The chassis is the base of a motorised vial tray and joins its round plastic platen to an instrument bracket; 3,000 are needed a year. From the turning axis and the chassis' top face, the platen brings 3 mm pins at (±78, 0) and M3 screws at (±82.5, ±38.5) and may be 0.6 mm long or short; a 30 mm bearing barrel passes through the centre with three M3 screws on a 37 mm circle; a NEMA 17 motor hangs at x = 48 and needs 1 mm of belt adjustment each way; a circuit board lies on top, screwed at (-42, ±29), its parts hanging down within x -58 to -23 and y ±24; a screw at (12, -40) earths the cable's screen; the board's screws and this one turn into M3 clinch nuts, which need 4.2 mm holes; an M16 cable gland faces -y at x = -20, 17 mm down; and a 104 mm wide pan closes the underside. The bracket, a 176 mm square plate 30 mm down, has M4 screws at (±80, ±80) and 5 mm pins at (±75, 68), and off it the 17 N tray must stand under 25 N at (113, 113).

Everything hangs from one flat deck, so I fold it from 2 mm 5052 sheet, laser cut, with no tool to pay for. Two walls go down at y = ±56; one takes the gland, and the pan fits between them. The walls' corners are bent outward into four outriggers, which reach the bracket's screws and carry feet at (±96, ±96), outside the plate. With the weight off centre, one foot may take 35 N. At 38 mm from the bend, on a root 34 mm wide, that is 35 × 38 / 22.7 = 59 MPa, safe for this alloy.

The platen's pin at x = -78 gets a round 3 mm hole. The other pin and the two screws beside it get slots, so a long or short platen still seats. The motor's pilot and screws have slots 2 mm longer than wide, which tension the belt. All bends share a 2 mm inside radius. The fixed pin's hole and the bracket pin hole at x = -75 are reamed after bending. The bracket pin hole at x = 75 is a slot along x, 5 mm wide and 6 mm long, milled in the same set-up. A round hole there would have no play for an error in the 150 mm between the pins, so the tray could jam on them; the slot takes up 0.5 mm either way.

CAD program (FreeCAD, mm):

```python
"""Chassis."""

import math
import FreeCAD as App
import Part
from FreeCAD import Vector

FOOT_H = 3
CHASSIS_Z = 33
WEB_ANGLE = 25
MOUNT_R = 91
CHASSIS_X = 90
CHASSIS_Y = 56
CHASSIS_T = 2
PAN_T = 1.5
GLAND_X, GLAND_Z, EARTH_AT = -20, 16, (12, -40)
WINDOW_X, WINDOW_Y, BASE_SCREWS = (-58.5, -22.5), 24, [(-42, -29), (-42, 29)]
FEET, TOE_R, OUTRIGGER_X, OUTRIGGER_Y, RELIEF_Z = 192, 7, 56, 68, 9  # a foot under each rack bay
BRACKET_PITCH, BRACKET_PINS, BRACKET_PIN_D = 160, [(-75, 68), (75, 68)], 5  # four M4 screws and two pins of the instrument's bracket
BRACKET_FLOAT = 0.5  # from the first pin the second may be this much too far or too near
DOWEL_D, FIXED_DOWEL, SLOT_DOWEL, FLOAT = 3, (-78, 0), (78, 0), 0.6  # from the fixed dowel the platen may be FLOAT long or short
MOUNT_D = 3.6
MOUNTS = [(i * MOUNT_R * math.cos(math.radians(WEB_ANGLE)), j * MOUNT_R * math.sin(math.radians(WEB_ANGLE))) for i in (-1, 1) for j in (-1, 1)]
TURN_X = 48
NEMA17 = (42.3, 23, 31)
HOUSING_D = 30
FLANGE_PCD = 37

X, Y, Z = Vector(1, 0, 0), Vector(0, 1, 0), Vector(0, 0, 1)


def hole(at, r):
    """A round hole through the deck."""
    return Part.makeCylinder(r, CHASSIS_T, Vector(at[0], at[1], -CHASSIS_T))


def slot(at, pitch, d):
    """A slot along x through the deck, pitch between its ends' centres."""
    x, y, a, r = at[0], at[1], pitch / 2, d / 2

    def pt(dx, dy):
        return Vector(x + dx, y + dy, -CHASSIS_T)

    outline = [
        Part.LineSegment(pt(-a, -r), pt(a, -r)),
        Part.Arc(pt(a, -r), pt(a + r, 0), pt(a, r)),
        Part.LineSegment(pt(a, r), pt(-a, r)),
        Part.Arc(pt(-a, r), pt(-a - r, 0), pt(-a, -r)),
    ]
    return Part.Face(Part.Wire([g.toShape() for g in outline])).extrude(Z * CHASSIS_T)


def chassis_cutouts():
    """All that is cut out of the chassis' deck but the fixed dowel's hole; the motor's slots tension the belt, and the others take up the platen's length."""
    cuts = [hole((0, 0), HOUSING_D / 2 + 0.1)]
    for i in range(3):
        a = math.radians(120 * i)
        cuts.append(hole((FLANGE_PCD / 2 * math.cos(a), FLANGE_PCD / 2 * math.sin(a)), 1.7))
    cuts += [hole(at, MOUNT_D / 2) for at in MOUNTS[:2]]
    cuts += [slot(at, 2 * FLOAT, MOUNT_D) for at in MOUNTS[2:]]
    cuts.append(slot(SLOT_DOWEL, 2 * FLOAT, DOWEL_D + 0.1))
    cuts += [hole(at, 2.1) for at in BASE_SCREWS + [EARTH_AT]]
    cuts.append(slot((TURN_X, 0), 2, 22.6))
    cuts += [slot((TURN_X + i * NEMA17[2] / 2, j * NEMA17[2] / 2), 2, 3.4) for i in (-1, 1) for j in (-1, 1)]
    window = Part.makeBox(WINDOW_X[1] - WINDOW_X[0], 2 * WINDOW_Y, CHASSIS_T, Vector(WINDOW_X[0], -WINDOW_Y, -CHASSIS_T))
    cuts.append(window.makeFillet(2, [e for e in window.Edges if e.BoundBox.ZLength > CHASSIS_T / 2]))
    return cuts


def outriggers():
    """The two on the +y side, with their bends. Each carries a foot, and a nut for the bracket."""
    root, toe = CHASSIS_Y + CHASSIS_T, FEET / 2 + TOE_R
    points = [(OUTRIGGER_X, root), (CHASSIS_X, root), (CHASSIS_X, OUTRIGGER_Y), (toe, toe - 2 * TOE_R), (toe, toe), (toe - 3 * TOE_R, toe),
              (OUTRIGGER_X, OUTRIGGER_Y)]
    outline = Part.makePolygon([Vector(x, y, sole) for x, y in points + points[:1]])
    s = Part.Face(outline).extrude(Z * CHASSIS_T)
    s = s.makeFillet(TOE_R, [e for e in s.Edges if e.BoundBox.ZLength > CHASSIS_T / 2 and e.CenterOfMass.y > root + 1])
    s = s.cut(Part.makeCylinder(2.7, 3 * CHASSIS_T, Vector(BRACKET_PITCH / 2, BRACKET_PITCH / 2, sole - CHASSIS_T)))
    end = min(s.Faces, key=lambda f: f.CenterOfMass.y)
    bend = end.revolve(Vector(0, root, sole + 2 * CHASSIS_T), Vector(-1, 0, 0), 90)
    s = s.fuse(bend).removeSplitter()
    return [s, s.mirror(Vector(), X)]


def block(inset):
    """The chassis' outside, or its inside, with the bends along its deck."""
    y = CHASSIS_Y - inset
    s = Part.makeBox(2 * CHASSIS_X, 2 * y, drop - inset, Vector(-CHASSIS_X, -y, -drop))
    return s.makeFillet(2 * CHASSIS_T - inset, [e for e in s.Edges if e.CenterOfMass.z > -inset - 0.01 and abs(e.CenterOfMass.y) > 1])


drop, sole = CHASSIS_Z - FOOT_H - PAN_T, FOOT_H - CHASSIS_Z
feet = outriggers()
feet += [f.mirror(Vector(), Y) for f in feet]

p = block(0).cut(block(CHASSIS_T))
p = p.cut(chassis_cutouts())
p = p.cut(Part.makeCylinder(8.1, 3 * CHASSIS_T, Vector(GLAND_X, -CHASSIS_Y - 1.5 * CHASSIS_T, GLAND_Z - CHASSIS_Z), Y))

# the walls' corners are bent out, beside reliefs
x0, x1, x2 = OUTRIGGER_X - CHASSIS_T, OUTRIGGER_X, OUTRIGGER_X - CHASSIS_T + CHASSIS_X
top, y0 = RELIEF_Z - CHASSIS_Z, -CHASSIS_Y - 1
left, right = Vector(x0, y0, top - CHASSIS_T / 2), Vector(x1, y0, top - CHASSIS_T / 2)
arc = Part.Arc(left, Vector((x0 + x1) / 2, y0, top), right).toShape()
rest = Part.makePolygon([right, Vector(x1, y0, sole + 2 * CHASSIS_T), Vector(x2, y0, sole + 2 * CHASSIS_T), Vector(x2, y0, sole),
                         Vector(x0, y0, sole), left])
relief = Part.Face(Part.Wire([arc] + rest.Edges)).extrude(Y * 2 * (CHASSIS_Y + 1))
p = p.cut([relief, relief.mirror(Vector(), X)])

p = p.multiFuse(feet).removeSplitter()
for places, d in (([FIXED_DOWEL], DOWEL_D), (BRACKET_PINS[:1], BRACKET_PIN_D)):
    for x, y in places:
        p = p.cut(Part.makeCylinder(d / 2, CHASSIS_Z + 1, Vector(x, y, -CHASSIS_Z)))

# the second bracket pin's slot, moved down from the deck to the outrigger
pin_slot = slot(BRACKET_PINS[1], 2 * BRACKET_FLOAT, BRACKET_PIN_D)
pin_slot.translate(Vector(0, 0, sole + CHASSIS_T))
p = p.cut(pin_slot)

result = p
Part.show(result)
```
